- Closes the left end of an electrical cabinet and carries the operator's controls.
- Datum: lower rear corner; x toward the door, y up.
- The cabinet's back, roof and floor are 1.5 mm sheet, 410 high and 204 deep.
- Around the door opening, the roof has a rim 36 wide and the floor one 15 wide, each with a collar that stands 27.5 forward into the door's seal. This end must continue that line.
- 22 mm buttons: emergency stop at (150, 330); others at (150, 260), (105, 260) and (60, 260).
- 16 mm sockets: (105, 355), (60, 355) and (60, 310).
- Servo drives stand inside, at y 185 to 345. They need cool filtered air through a grille 128 x 208 with four 4.2 tapping screws, 114 x 160 apart.
- Dusty hall; the stop button is struck by hand.
- 120 a year.

The end is a 1.5 mm DC01 sheet, to be laser cut with every opening in place. It covers the full 410 height and laps the edges of back, roof and floor, so the weld runs along an outside corner that is easy to reach.

Only the front edge is folded. It turns in to form a 36 mm rim and then forward into the collar, which brings the sealing edge round from roof to floor in one plane. The rim is mitred at both ends, to a 36 mm neighbour above and a 15 mm one below. It also stiffens the edge nearest the stop button.

The air window is 100 x 180, upright, and centred at (102, 120), so the air rises past the drives. Its grille ends at y 224, which leaves 21 mm to the collars of the lower button row.

With no opening but this window, the sheet could take neither the controls nor the grille. So it also has four 22.4 mm holes for the buttons and three of 16.5 mm for the sockets, at the brief's places, and four 3.2 mm pilot holes for the grille's screws, at x 45 and 159, y 40 and 200.

The part in build123d (millimetres):

```python
"""Left cabinet end. The origin is the upper rear corner: x toward the door, y down, z inward. A height y in the brief is 410 - y here."""

from build123d import *

X, Y, Z = Vector(1, 0, 0), Vector(0, 1, 0), Vector(0, 0, 1)
CUT = Mode.SUBTRACT
SHEET = 1.5  # cabinet and covers
CABINET_D = 204
CABINET_H = 410
GUTTER = 36
SILL = 15
COLLAR_L = 27.5
FILTER_WINDOW = (90, 50)
END_FILTER = (102, 290)  # from the back and the top of the left end, beside the drives
HOLES = {  # round holes, by diameter: x, and the height y in the brief
    22.4: ((150, 330), (150, 260), (105, 260), (60, 260)),  # buttons, the emergency stop first
    16.5: ((105, 355), (60, 355), (60, 310)),  # sockets
    3.2: ((45, 40), (45, 200), (159, 40), (159, 200)),  # pilots for the grille's tapping screws
}


def spot(origin, z=Z, x=None):
    """A place: an origin, and the ways in which the piece's z and x point."""
    z = Vector(z).normalized()
    return Plane(Vector(origin), x_dir=x or (Y if abs(z.X) > 0.9 else X), z_dir=z).location


def rounded(*corners):
    """A sketch from corners (x, y) or (x, y, radius)."""
    with BuildSketch() as sketch:
        Polygon(*[c[:2] for c in corners], align=None)
        for x, y, *radius in corners:
            if radius and radius[0]:
                fillet(sketch.vertices().sort_by_distance((x, y, 0))[0], radius[0])
    return sketch.sketch


def panel(x0, x1, y0, y1, r=0):
    return rounded((x0, y0, r), (x1, y0, r), (x1, y1, r), (x0, y1, r))


def slab(sketch, z0, z1, mode=Mode.ADD, at=Location()):
    """Extrudes a sketch from z0 to z1."""
    extrude(at * Pos(0, 0, z0) * sketch, amount=z1 - z0, dir=Plane(at).z_dir, mode=mode)


def spun(points, at=Location()):
    """The solid of revolution about z of a half section (r, z)."""
    return Solid.revolve(Face(Wire.make_polygon([(r, 0, z) for r, z in points])), 360, Axis.Z).moved(at)


def drill():
    """Cuts the holes that HOLES lists, through the sheet."""
    tools = []
    for d, places in HOLES.items():
        for x, y in places:
            tools.append(spun([(0, 0), (d / 2, 0), (d / 2, SHEET), (0, SHEET)], Pos(x, CABINET_H - y)))
    add(tools, mode=CUT, clean=False)


def past_bend(at, angle, t, r):
    """The plane of a flange. at: on the underside, with x along the edge and y outward; a positive angle folds up."""
    pivot = Pos(0, 0, t + r if angle > 0 else -r)
    return at * pivot * Rot(angle, 0, 0) * pivot.inverse()


def fold(at, length, angle, t, r, flange):
    """Bends sheet at an edge and adds a flange (a sketch); gives the flange's plane."""
    pivot = Axis((0, 0, t + r if angle > 0 else -r), (1 if angle > 0 else -1, 0, 0))
    edge = Face(Wire.make_polygon([(0, 0, 0), (length, 0, 0), (length, 0, t), (0, 0, t)]))
    add(Solid.revolve(edge, abs(angle), pivot).moved(at))
    beyond = past_bend(at, angle, t, r)
    slab(flange, 0, t, at=beyond)
    return beyond


def fold_mouth(at, length, rim, neighbours, stop):
    """One side of the cabinet's mouth: a rim, mitred to its neighbours' rims, and a collar that ends stop short of the mitres."""
    width, (a, b) = rim - 3 * SHEET, (n - 3 * SHEET for n in neighbours)
    face = fold(at, length, 90, SHEET, SHEET, rounded((0, 0), (length, 0), (length - b, width), (a, width)))
    span = length - a - b - 2 * stop
    fold(face * Pos(a + stop, width), span, -90, SHEET, SHEET, panel(0, span, 0, COLLAR_L - SHEET))


def filter_window(x, y, angle=0):
    u, v = FILTER_WINDOW
    return Pos(x, y) * Rot(0, 0, angle) * panel(-u, u, -v, v, 5)


name = "Left cabinet end"

left, flat = name.startswith("Left"), CABINET_D - 2 * SHEET
with BuildPart() as end:
    slab(rounded((0, 0, 1), (flat, 0), (flat, CABINET_H), (0, CABINET_H, 1)), 0, SHEET)
    fold_mouth(spot((flat, CABINET_H - 2 * SHEET, 0), Z, -Y), CABINET_H - 4 * SHEET, GUTTER, (SILL, GUTTER) if left else (GUTTER, SILL), 2 * SHEET)
    if left:
        slab(filter_window(*END_FILTER, 90), 0, SHEET, CUT)
    drill()

result = end.part
```
